Design the short axle for a non-driven rail wheel of our transfer car. It turns with the wheel, between two bearings. All positions are from the wheel's middle.

- **Wheel:** hub 100 mm long, bore 60 H7, with a parallel key 18 × 11 × 80. It is pressed on from the outer end.
- **Bearings:** 50 mm bore, 28 mm wide, near faces at 58 mm on both sides, pressed on by their inner rings with up to 17 kN.
- **Outer side:** a loose 8 mm ring fills the space between hub and bearing.
- **Covers:** closed, with inner faces at 96 mm each way.

The wheel carries up to 22 kN, and its flange adds side load. Wheels are replaced when worn, so the axle has to survive being pressed out. It is needed 80 times a year.

Everything presses on from one end except the inner bearing, so the diameters step down from a collar. The collar is 66 mm across and 8 mm wide, from 50 to 58 mm on the inner side. It stops the wheel on one face and the inner bearing on the other. The bearing's inner ring is only about 58 mm across at its face, so a plain 66 mm collar would overlap the seal, which doesn't turn, by about 4 mm all round and could rub it open. The last 2 mm of the collar next to the bearing are therefore turned down to 58 mm. The loose ring, also 66 mm across, needs the same step on the side that faces its bearing. I ask that of the ring's designer; without it the outer bearing's seal is still at risk. The wheel seat is 60 mm with a p6 press fit, and both bearing seats are 50 mm m6. The ends are at 86 mm, flush with the bearings and 10 mm short of the covers.

Stress doesn't set the size. With 11 kN at each bearing, 72 mm from the middle, the keyed section sees about 43 MPa. If the flange takes a fifth of the wheel load sideways, 4.4 kN at 125 mm from the axis, half of that 550 N m bends each side of the stub and adds about 15 MPa. That makes 58 MPa, still low for this steel. I still choose quenched and tempered 42CrMo4, because a harder seat scores less when a wheel is pressed off.

The stub is turned from bar and keyseated. The three seats are then ground between centres, so they run true to each other; the centre holes stay in the ends. A grinding wheel can't cut a sharp corner, so the three corners where a seat meets a shoulder have a 0.5 mm radius. The two at the collar stay inside the 1 mm chamfers of hub and bearing. The third, at the outer end of the wheel seat, ends where the loose ring begins.

CAD program (CadQuery, mm):

```python
"""Idle stub."""

import math
import cadquery as cq

KEY = {10: (8, 5, 3.3), 14: (9, 5.5, 3.8), 18: (11, 7, 4.4)}  # DIN 6885: height, depth in the shaft, depth in the hub
LEAD_IN = 1
CENTRE_HOLE = 4  # deep, 60 degrees
HUB_LENGTH = 100
WHEEL_SEAT, PRESS, BEARING_GRIP = 60, 0.04, 0.02  # H7/p6 in the wheel, m6 in the bearings
WHEEL_KEY = (18, 80)
BEARING = (50, 90, 28)  # sealed spherical roller bearing BS2-2210-2RS
COLLAR_D, COLLAR_T = 66, 8
COLLAR_STEP = (58, 2)  # diameter and width next to the bearing, clear of its seal
BOX_AT = HUB_LENGTH / 2 + COLLAR_T
SEAT_RADIUS = 0.5  # left by the grinding wheel where a seat meets a shoulder
SEAT_CORNERS = [(BEARING[0] / 2, -BOX_AT), (WHEEL_SEAT / 2, -HUB_LENGTH / 2), (BEARING[0] / 2, HUB_LENGTH / 2 - 0.5)]


def keyseat(body, shaft, width, length, z):
    """Cuts a DIN 6885 A keyseat on the +X side of a shaft along Z."""
    floor = cq.Plane(origin=(shaft / 2 - KEY[width][1], 0, z), xDir=(0, 0, 1), normal=(1, 0, 0))
    return body.cut(cq.Workplane(floor).slot2D(length, width).extrude(shaft))


def stub_outline():
    seat, wheel, collar, end = (BEARING[0] + BEARING_GRIP) / 2, (WHEEL_SEAT + PRESS) / 2, COLLAR_D / 2, BOX_AT + BEARING[2]
    centre = CENTRE_HOLE * math.tan(math.radians(30))
    return [
        (0, CENTRE_HOLE - end), (centre, -end),
        (seat - LEAD_IN, -end), (seat, LEAD_IN - end), (seat, -BOX_AT),
        (COLLAR_STEP[0] / 2, -BOX_AT), (COLLAR_STEP[0] / 2, COLLAR_STEP[1] - BOX_AT),
        (collar, COLLAR_STEP[1] - BOX_AT), (collar, -HUB_LENGTH / 2), (wheel, -HUB_LENGTH / 2),
        (wheel, HUB_LENGTH / 2 - 1.5 * LEAD_IN), (wheel - LEAD_IN, HUB_LENGTH / 2 - 0.5),
        (seat, HUB_LENGTH / 2 - 0.5), (seat, end - LEAD_IN), (seat - LEAD_IN, end),
        (centre, end), (0, end - CENTRE_HOLE),
    ]


def is_seat_corner(edge):
    return edge.geomType() == "CIRCLE" and any(
        abs(edge.radius() - radius) < 0.1 and abs(edge.Center().z - z) < 0.1 for radius, z in SEAT_CORNERS
    )


piece = (
    cq.Workplane("XZ")
    .polyline(stub_outline())
    .close()
    .revolve(360, (0, 0, 0), (0, 1, 0))
    .edges()
    .filter(is_seat_corner)
    .fillet(SEAT_RADIUS)
)

result = keyseat(piece, WHEEL_SEAT, *WHEEL_KEY, 0)
```
